A metal module case must touch the mouth of its cage electrically on all four sides. Design the contact part; we build 300,000 modules a year, one in each.

Measure in mm, x rearward from the cage stop and z up from the module's underside. The cage is 14.0 × 8.95 inside. The case offers a seat at x 5.4 to 8.0, 12.99 wide, from z 0.28 to 8.45, with 0.35 corner radii. A land 6.2 wide in the middle of the underside must stay free. From x 3.15 rearward a sheet cover leaves only 0.08 over the seat at sides and bottom.

Ledges at x 0 to 0.6 are 13.39 wide, with their lower face at z 0.08; between ledge and seat the case is cut back at sides and bottom, to 0.3 inside the seat's faces. Its top runs level at z 8.45 from x 0 to the seat. Pushing the whole module in may take 18 N, latch included.

The cover leaves 0.08, so I use 0.08 spring stainless 301, stamped in a progressive die. The corners have a 0.35 inside radius, over four thicknesses, as hard strip needs.

One band wraps the seat and stops at y ±3.2 underneath, clear of the 6.2 land. From it 22 fingers reach forward: eight on top, five on each side and two near each lower edge. They are 0.95 wide at 1.4 pitch.

Side and lower fingers are arched, and their tips rest on the ledges, so each is supported at both ends. The side crowns stand 14.3 across and a 14.0 cage presses each in by 0.15. I estimate 1.4 N per finger. With 0.3 friction, all 22 would add about 9 N of the 18 N; this is to be tested.

The part in CadQuery (millimetres):

```python
"""EMI collar. Spring band with fingers that ground the module in the cage's mouth (SFF-8432); the cover shuts it into its seat."""

import math

import cadquery as cq

WIDTH = 13.55
SHEET = 0.2  # thickness and inside bend radius of the cover; this part's are FOIL and FOIL_R
FOIL, FOIL_R = 0.08, 0.35
BAND_X, BAND_END, BAND_TIP, SEAT_TOP = 5.4, 7.95, 3.2, 8.45
FINGER_W = 0.95
FINGER_PITCH = 1.4
FINGER_Y = 4.8
TOP_FINGERS, SIDE_FINGERS, LOWER_FINGERS = 8, 5, 2
FINGER_KNEE, FINGER_CROWN, FINGER_TIP, FINGER_RISE, FINGER_R = 3.0, 1.05, 0.1, 0.78, 1.8
LEDGE_H = 0.2
FINGER_PATH = [(BAND_X, 0), (FINGER_KNEE, 0), (FINGER_CROWN, FINGER_RISE), (FINGER_TIP, LEDGE_H)]
TOP_PATH = [(BAND_X, 0), (BAND_X - 0.3, 0), (FINGER_CROWN, 0.35), (FINGER_TIP, 0)]
BAND_Y, BAND_Z, BAND_TOP = WIDTH / 2 - SHEET - FOIL / 2, SHEET + FOIL / 2, SEAT_TOP + FOIL / 2
BAND_PATH = [(-BAND_TIP, BAND_Z), (-BAND_Y, BAND_Z), (-BAND_Y, BAND_TOP), (BAND_Y, BAND_TOP), (BAND_Y, BAND_Z), (BAND_TIP, BAND_Z)]


def strip(section, path, thickness=SHEET, radius=SHEET):
    """The section of a strip that is bent along a centre line."""
    points = [cq.Vector(*p) for p in path]
    bend = radius + thickness / 2
    # points of the centre line, each with its direction of travel
    centre = [(points[0], (points[1] - points[0]).normalized())]
    for a, p, b in zip(points, points[1:], points[2:]):
        u, v = (p - a).normalized(), (b - p).normalized()
        half = u.getAngle(v) / 2
        setback = bend * math.tan(half)
        middle = p + (v - u).normalized() * (bend / math.cos(half) - bend)
        centre += [(p - u * setback, u), (middle, (u + v).normalized()), (p + v * setback, v)]
    centre.append((points[-1], (points[-1] - points[-2]).normalized()))

    left, right = [
        [(p.x - d.y * side, p.y + d.x * side) for p, d in centre]
        for side in (thickness / 2, -thickness / 2)
    ]
    section = section.moveTo(*left[0])
    for skin in (left, right[::-1]):
        if skin is not left:
            section = section.lineTo(*skin[0])
        for i in range(1, len(skin) - 1, 3):
            section = section.lineTo(*skin[i]).threePointArc(skin[i + 1], skin[i + 2])
        section = section.lineTo(*skin[-1])
    return section.close()


def finger(path):
    return strip(cq.Workplane("XZ"), path, FOIL, FINGER_R).extrude(FINGER_W / 2, both=True)


arch = finger(FINGER_PATH)
rows = [(0, BAND_TOP, 0, TOP_FINGERS, finger(TOP_PATH))]
for s in (1, -1):
    rows += [(s * BAND_Y, (BAND_Z + BAND_TOP) / 2, -s * 90, SIDE_FINGERS, arch), (s * FINGER_Y, BAND_Z, 180, LOWER_FINGERS, arch)]

collar = strip(cq.Workplane("YZ").workplane(offset=BAND_X), BAND_PATH, FOIL, FOIL_R).extrude(BAND_END - BAND_X)
for y, z, turn, count, leaf in rows:
    seat = cq.Location((0, y, z), (turn, 0, 0))
    for i in range(count):
        place = seat * cq.Location((0, (i - (count - 1) / 2) * FINGER_PITCH, 0))
        collar = collar.union(cq.Workplane(obj=leaf.val().moved(place)))

result = collar
```
